- Closes a side of a robot's forearm: one side holds a belt drive, the other a loose cable loop. Two per robot, 600 a year.
- Datum: the bend axis at x = 0, x rearward; y outward from the forearm's middle.
- Forearm face: y = 55, from x = -40 to 165, about 90 high, rounded at the front. At x = 165 the forearm steps up to y = 65.
- M3 threads, 6 deep, at (x, z) = (-35.5, 0), (1, ±35.5), (76, ±38) and (152, ±38).
- A rubber gasket fills a 1.2 mm gap at that face.
- Pulleys and shaft ends inside reach y = 62.
- Outside limit y = 80. Hose clips need two M3 threads 18 apart, across the forearm at x = 30.
- IP54; wiped down every shift.

The screws are up to 76 mm apart, so the rim must be stiff enough to press the gasket between them. A domed A356 sand casting with 3.5 mm walls gives that, and 600 a year don't justify a die.

The screw pattern is symmetrical above and below the forearm's line. I keep the whole cover symmetrical too, so one pattern serves both sides: turned over, it fits the other one.

The crown reaches y = 67.5 outside and 64 inside, which leaves 2 mm over the shaft ends at the middle. Seven bosses carry the screws in open scallops, seated at y = 60. An M3 x 10 screw then takes hold over 5 mm. A raised pad at x = 30 has blind threads for the hose clips, so no water passes through them. The rim is milled flat, and the outside is painted.

CAD program (build123d, mm):

```python
"""Wrist cover."""

import math
from functools import cache
from typing import NamedTuple
from build123d import *

FOREARM = 398  # the elbow's axis to the bend axis, along the forearm
STOCK = 2  # left on cast faces for machining
DRAFT = 1.2  # degrees
GASKET = 1.2
PITCH = {3: 0.5, 4: 0.7, 5: 0.8, 6: 1, 8: 1.25, 10: 1.5, 12: 1.5}
CLEAR = {3: 3.4, 4: 4.5, 5: 5.5, 6: 6.6, 8: 9, 10: 11}


def circle_of(pcd, count, start=0.0, about=(0, 0)):
    """Spots evenly spaced on a bolt circle."""
    turns = [math.radians(start + 360 * k / count) for k in range(count)]
    return [(about[0] + pcd / 2 * math.cos(t), about[1] + pcd / 2 * math.sin(t)) for t in turns]


def corners_of(long, wide, about=(0, 0)):
    """The four corners of a rectangle."""
    return [(about[0] + i * long / 2, about[1] + j * wide / 2) for i, j in ((1, 1), (-1, 1), (-1, -1), (1, -1))]


PAD, PAD_HOLES, PAD_THREAD = (48, 19), 30, 5
CHEEK_GAP = 0.3
SNOUT_X = -100
BAND_LENGTH = 29
FORE_END = FOREARM + SNOUT_X - BAND_LENGTH - 0.5
FORK_R = 40.5
FORE_ROWS = [(0, 67.5, FORK_R, 5, 0.9, 4), (68, 67.5, 43.5, 5, 1.2, 4), (108, 67.5, 46.5, 5, 3, 4), (141, 67.5, 48.5, 5, 4.5, 4),
             (165, 65, 47, 5, 3.5, 5), (186, 53, 43.8, 3, 2, 7), (208, 41.5, 41.6, 1.2, 1.2, 9), (238, 39.5, 41.2, 1, 1, 10),
             (FORE_END + STOCK, 39.2, 41, 1, 1, 10)]  # x, half width, half height, crown of the sides, of top and bottom, corner
COVER_Y, COVER_END, COVER_WALL = 55, 165, 3.5
COVER_SPOTS = [(-35.5, 0), *[(x, way * z) for x, z in ((1, 35.5), (76, 38), (152, 38)) for way in (1, -1)]]
COVER_SEAT = 60
COVER_PAD, COVER_PAD_X, COVER_PAD_FACE, COVER_PAD_HOLES = (18, 39), 30, 71.5, 18


class Side(NamedTuple):
    """A side from which a tool or a screw comes. A spot is the two other coordinates, in x, y, z order; a level is the coordinate along it."""
    axis: int
    sign: int

    @property
    def way(self):
        return self.at((0, 0), self.sign)

    def at(self, spot, level):
        return Vector(*spot[:self.axis], level, *spot[self.axis:])

    def plane(self, level, spot=(0, 0)):
        return Plane(self.at(spot, level), x_dir=(0, 1, 0) if self.axis == 0 else (1, 0, 0), z_dir=self.way)

    def place(self, level, spot=(0, 0), turn=0):
        return Location(self.plane(level, spot)) * Rot(0, 0, turn)


REAR, FRONT, FAR, NEAR, TOP, BOTTOM = (Side(axis, sign) for axis in range(3) for sign in (1, -1))


def turned(profile, place=Location()):
    """A solid of revolution about z from (radius, z) corners."""
    face = Face(Wire.make_polygon([(r, 0, z) for r, z in profile]))
    return Solid.revolve(face, 360, Axis.Z).moved(place)


def outline(side, level, spots, radius=0):
    """A polygon with rounded corners, as a wire at that level."""
    wire = Wire.make_polygon([side.at(spot, level) for spot in spots])
    return Face(wire).fillet_2d(radius, wire.vertices()).outer_wire() if radius else wire


def prism(side, spots, start, end, radius=0):
    """That polygon drawn out between two levels."""
    return Solid.extrude(Face(outline(side, start, spots, radius)), side.at((0, 0), end - start))


def span(a0, a1, b0, b1):
    """The corners of a rectangle from a0 to a1 and b0 to b1."""
    return [(a0, b0), (a1, b0), (a1, b1), (a0, b1)]


def block(x0, x1, y0, y1, z0, z1):
    return prism(TOP, span(x0, x1, y0, y1), z0, z1)


def slope(depth, degrees=DRAFT):
    return abs(depth) * math.tan(math.radians(degrees))


def eased(rows, count):
    """Rows at even steps, on curves that pass through the given rows and never overshoot them."""
    steps = [math.hypot(b[0] - a[0], max(abs(v - u) for u, v in zip(a[1:], b[1:]))) for a, b in zip(rows, rows[1:])]
    rates = [[(v - u) / h for u, v in zip(a, b)] for a, b, h in zip(rows, rows[1:], steps)]
    slopes = [rates[0], *([2 * p * q / (p + q) if p * q > 0 else 0 for p, q in zip(a, b)] for a, b in zip(rates, rates[1:])), rates[-1]]
    out = []
    for i in range(count):
        s, k = i * sum(steps) / (count - 1), 0
        while k < len(steps) - 1 and s > steps[k]:
            s, k = s - steps[k], k + 1
        t, h = s / steps[k], steps[k]
        out.append([(1 + 2 * t) * (1 - t) ** 2 * a + t * (1 - t) ** 2 * h * p + t * t * (3 - 2 * t) * b + t * t * (t - 1) * h * q
                    for a, b, p, q in zip(rows[k], rows[k + 1], slopes[k], slopes[k + 1])])
    return out


def one(shape):
    """The solid that a boolean leaves."""
    return max(ShapeList(shape).solids() if isinstance(shape, list) else shape.solids(), key=lambda solid: solid.volume)


class Faced(NamedTuple):
    """A flat at a level, cleared over a rectangle (a0, a1, b0, b1) to a height above it; also a pocket or a window."""
    note: str
    side: Side
    level: float
    area: tuple
    height: float = STOCK + 1.5
    radius: float = 0

    def cutters(self):
        return [prism(self.side, span(*self.area), self.level, self.level + self.side.sign * self.height, self.radius)]


class Drilled(NamedTuple):
    """Holes from a face, full size to a depth, ending in the drill's point. reamed: H7, for dowels."""
    note: str
    side: Side
    spots: list
    d: float
    face: float
    depth: float
    reamed: bool = False
    over: float = 1

    def cutters(self):
        r = self.d / 2
        pilot = [(0, -self.depth - 1 - slope(r - 0.1, 20)), (r - 0.1, -self.depth - 1), (r - 0.1, -self.depth)]
        profile = [*(pilot if self.reamed else [(0, -self.depth - slope(r, 20))]), (r, -self.depth), (r, self.over), (0, self.over)]
        return [turned(profile, self.side.place(self.face, spot)) for spot in self.spots]


class Tapped(NamedTuple):
    """Metric coarse threads from a face to a depth, drilled three pitches further."""
    note: str
    side: Side
    spots: list
    m: int
    face: float
    depth: float
    over: float = 1

    @property
    def drilled(self):
        return self.depth + 3 * PITCH[self.m]

    def cutters(self):
        r, core = self.m / 2, (self.m - PITCH[self.m]) / 2
        profile = [(0, -self.drilled - slope(core, 20)), (core, -self.drilled), (core, -self.depth), (r, -self.depth), (r, self.over), (0, self.over)]
        return [turned(profile, self.side.place(self.face, spot)) for spot in self.spots]


def machined(blank, cuts):
    """What is left of a blank after a list of features: flats and seats in turn, then the holes."""
    seats = [cut for cut in cuts if not isinstance(cut, (Drilled, Tapped))]
    holes = [cutter for cut in cuts if isinstance(cut, (Drilled, Tapped)) for cutter in cut.cutters()]
    for cut in seats:
        blank = one(blank.cut(*cut.cutters()))
    return one(blank.cut(*holes)) if holes else blank


def casting(skin, core, cuts):
    """A hollow casting: its skin, less its core, machined."""
    with BuildPart() as part:
        add(skin)
        add(core, mode=Mode.SUBTRACT)
        add(machined(part.solid(), cuts), mode=Mode.REPLACE)
    return part.part


def barrel(x, half_width, half_height, side_crown, top_crown, corner):
    """A section of the forearm: four crowned sides with round corners."""
    y, z = half_width - side_crown, half_height - top_crown
    ring = [(y, z), (0, half_height), (-y, z), (-half_width, 0), (-y, -z), (0, -half_height), (y, -z), (half_width, 0), (y, z)]
    wire = Wire([Edge.make_three_point_arc(*[(x, *spot) for spot in ring[k:k + 3]]) for k in (0, 2, 4, 6)])
    return Face(wire).fillet_2d(corner, wire.vertices()).outer_wire()


@cache
def fore_body(wall=0.0):
    """The forearm with both covers on, round at the wrist, or the room inside it."""
    _, half, _, side_crown, top_crown, corner = FORE_ROWS[0]
    r = FORK_R - wall
    nose = [(-r * math.sqrt(1 - f * f), half - wall - side_crown * (1 - f * f), r * f, side_crown * f * f + 0.05, top_crown * f, min(corner, 20 * f))
            for f in (0.1, 0.25, 0.45, 0.65, 0.82, 0.94)]
    rows = [(x, w - wall * (1.2 if COVER_END <= x < 220 else 1), h - wall, *rest) for x, w, h, *rest in FORE_ROWS]
    return Solid.make_loft([barrel(*row) for row in eased(nose + rows, 36)])


@cache
def wrist_cover_skin():
    """Drawn on the far side."""
    low = COVER_Y + GASKET - STOCK
    with BuildPart() as skin:
        add(fore_body())
        add(prism(TOP, [(-60, low), (COVER_END + STOCK, low), (COVER_END + STOCK - 1, 90), (-60, 90)], -60, 60), mode=Mode.INTERSECT)
        rings = [outline(FAR, y, corners_of(COVER_PAD[0] + grow, COVER_PAD[1] + grow, (COVER_PAD_X, 0)), 2) for y, grow in ((64.5, 2), (COVER_PAD_FACE + STOCK, 0))]
        add(Solid.make_loft(rings, ruled=True))
    return skin.solid()


def less(room, *solids):
    """A room less the bosses and walls that stand in it."""
    for solid in solids:
        room = one(room.cut(solid))
    return room


def bosses(side, spots, d, start, end, centre):
    """Round bosses, each webbed to the wall that lies beyond it, seen from a centre."""
    solids = []
    for u, v in spots:
        cu, cv = centre(u, v)
        reach = math.hypot(u - cu, v - cv)
        du, dv = (u - cu) / reach * d / 2, (v - cv) / reach * d / 2
        corners = [(u + i * du - j * dv, v + i * dv + j * du) for i, j in ((-1, -1), (3, -1), (3, 1), (-1, 1))]
        solids.append(prism(side, corners, start, end, d / 2 - 1))
    return solids


def about(spot, long, wide):
    """The rectangle of that size about a spot."""
    return spot[0] - long / 2, spot[0] + long / 2, spot[1] - wide / 2, spot[1] + wide / 2


def pad_cuts(side, spot, face, size=PAD, holes=PAD_HOLES, turn=0, m=PAD_THREAD, depth=6):
    """An accessory pad: faced, with two blind threads."""
    return [Faced("accessory pad", side, face, about(spot, size[0] + 4, size[1] + 4), STOCK + 1),
            Tapped("accessory pad", side, circle_of(holes, 2, turn, spot), m, face, depth)]


@cache
def wrist_cover_core():
    room = one(fore_body(COVER_WALL) & block(-60, COVER_END - COVER_WALL - CHEEK_GAP, COVER_Y - 6, 90, -60, 60))
    return less(room, *bosses(FAR, COVER_SPOTS, 12, COVER_Y - 10, 70, lambda x, z: (max(x, 0), 0)))


WRIST_COVER_CUTS = [
    Faced("rim", NEAR, COVER_Y + GASKET, (-FORK_R - 3, COVER_END + 5, -50, 50)),
    Faced("end", NEAR, COVER_PAD_FACE - 4, (COVER_END - CHEEK_GAP, COVER_END + 20, -58, 58), 13, 10),
    Drilled("screw holes", NEAR, COVER_SPOTS, CLEAR[3], COVER_Y + GASKET, COVER_SEAT - COVER_Y),
    *[Faced("screw scallop", FAR, COVER_SEAT, about((x, z + math.copysign(6, z)), 7, 19) if z else about((x - 6, z), 19, 7), 8, 3.5) for x, z in COVER_SPOTS],
    *pad_cuts(FAR, (COVER_PAD_X, 0), COVER_PAD_FACE, COVER_PAD, COVER_PAD_HOLES, 90, 3, 4.5)]


@cache
def make_wrist_cover():
    return casting(wrist_cover_skin(), wrist_cover_core(), WRIST_COVER_CUTS)


result = make_wrist_cover()
```
